A tracked robot's body has two side walls, joined near each end by a cross plate. Design that plate; four are needed a year.

Heights are measured down from the underside of the electronics tray, widths from the centre plane.
- Side walls: inner faces 148 mm apart; M4 screws at 14 and 84 down.
- Tray: rests on top; M3 screws at 60 either side.
- Electrical units on the outer face: M3 screws at 8 and 56 either side, 28 down.
- Two angle sensors, on an axis 61 down and 60 mm inboard of the plate's outer face. Each is put in from the robot's end and takes up 11 to 27 mm from the centre plane and 21 mm above and below the axis.
- Each sensor's spring leaf is screwed to the outer face: M3 at 5.5 from the centre plane, 53 and 69 down.
- The belly skin lies 101 down.
- Load: 500 N of vertical shear between the walls, when the robot lands on two opposite corners.

The plate has to tie the walls together and still let the sensors through, so it becomes a frame. It is laser-cut from 8 mm 6061 and tapped in a jig. At 8 mm, an M4 thread in the edge keeps 2 mm of metal on each side, and the walls need no angle brackets. The threads are 9.5 mm long. Each wall's two screws share the 500 N, 250 N each, and its lever to the centre plane pulls one of them with 500 x 74 / 70 = 530 N.

Two windows of 48 mm square let the sensors pass. Between them stands a post 20 mm wide, which takes the four screws of the sensors' leaves. The plate is 96 mm high and ends 5 mm above the belly skin. A strip 16 mm wide remains beside each window for the wall screws. Two smaller openings, 32 x 22 mm, lie above. All inside corners have a radius of 8 mm.

The part in build123d (millimetres):

```python
"""Bulkhead.

x runs across from the centre plane, and y up from the floor: the tray's underside is y = 146. The outer face is z = 8.
"""

from build123d import *

PIVOT_Z = 85
CHASSIS_HALF_W = 80
THREAD_PITCH = {2.5: 0.45, 3: 0.5, 4: 0.7, 5: 0.8, 6: 1}
TAP_DRILL = {2.5: 2.05, 3: 2.5, 4: 3.3, 5: 4.2, 6: 5}
X, Y, Z = Vector(1, 0, 0), Vector(0, 1, 0), Vector(0, 0, 1)
DOWN = (Align.CENTER, Align.CENTER, Align.MAX)


def grid(xs, ys):
    return [(x, y) for x in xs for y in ys]


def level(spots, z):
    return [(x, y, z) for x, y in spots]


WALL_T = 6
LEAF_SCREWS = grid((5.5,), (-8, 8))
INSIDE = CHASSIS_HALF_W - WALL_T  # half the clear width
BULKHEAD_T = 8
BULKHEAD_LOW = 50
BULKHEAD_SCREWS = (62, 132)
BULKHEAD_POST, BULKHEAD_WINDOW = 20, 48  # the angle sensors go in beside the post
TRAY_Z, TRAY_SCREWS = 146, grid((-161, 161), (-60, 60))
BAY_Z, BAY_SCREWS = 118, (-56, -8, 8, 56)  # fuse block and converters on the bulkheads


def facing(point, way):
    return Plane(origin=point, z_dir=way).location


def holes(points, way, d, depth):
    """Holes into the face whose outward normal is way."""
    with Locations(*[facing(point, way) for point in points]):
        Cylinder(d / 2, depth, align=DOWN, mode=Mode.SUBTRACT)


def tapped(points, way, m, depth):
    """Blind threads; the tap drill goes three pitches deeper."""
    holes(points, way, m, depth)
    holes(points, way, TAP_DRILL[m], depth + 3 * THREAD_PITCH[m])


with BuildPart() as plate:
    with BuildSketch():
        with Locations((0, (BULKHEAD_LOW + TRAY_Z) / 2)):
            Rectangle(2 * INSIDE, TRAY_Z - BULKHEAD_LOW)
        with Locations(*[(side * (BULKHEAD_POST + BULKHEAD_WINDOW) / 2, PIVOT_Z) for side in (-1, 1)]):
            RectangleRounded(BULKHEAD_WINDOW, BULKHEAD_WINDOW, 8, mode=Mode.SUBTRACT)
        with Locations((-32, 127), (32, 127)):
            RectangleRounded(32, 22, 8, mode=Mode.SUBTRACT)
    extrude(amount=BULKHEAD_T)
    for side in (-1, 1):
        tapped([(side * INSIDE, y, BULKHEAD_T / 2) for y in BULKHEAD_SCREWS], X * side, 4, 9.5)
    tapped([(y, TRAY_Z, BULKHEAD_T / 2) for _, y in TRAY_SCREWS[:2]], Y, 3, 7)
    threads = [(x, BAY_Z) for x in BAY_SCREWS] + [(side * x, PIVOT_Z + y) for x, y in LEAF_SCREWS for side in (-1, 1)]
    holes(level(threads, BULKHEAD_T), Z, 3, BULKHEAD_T)

result = plate.part
```
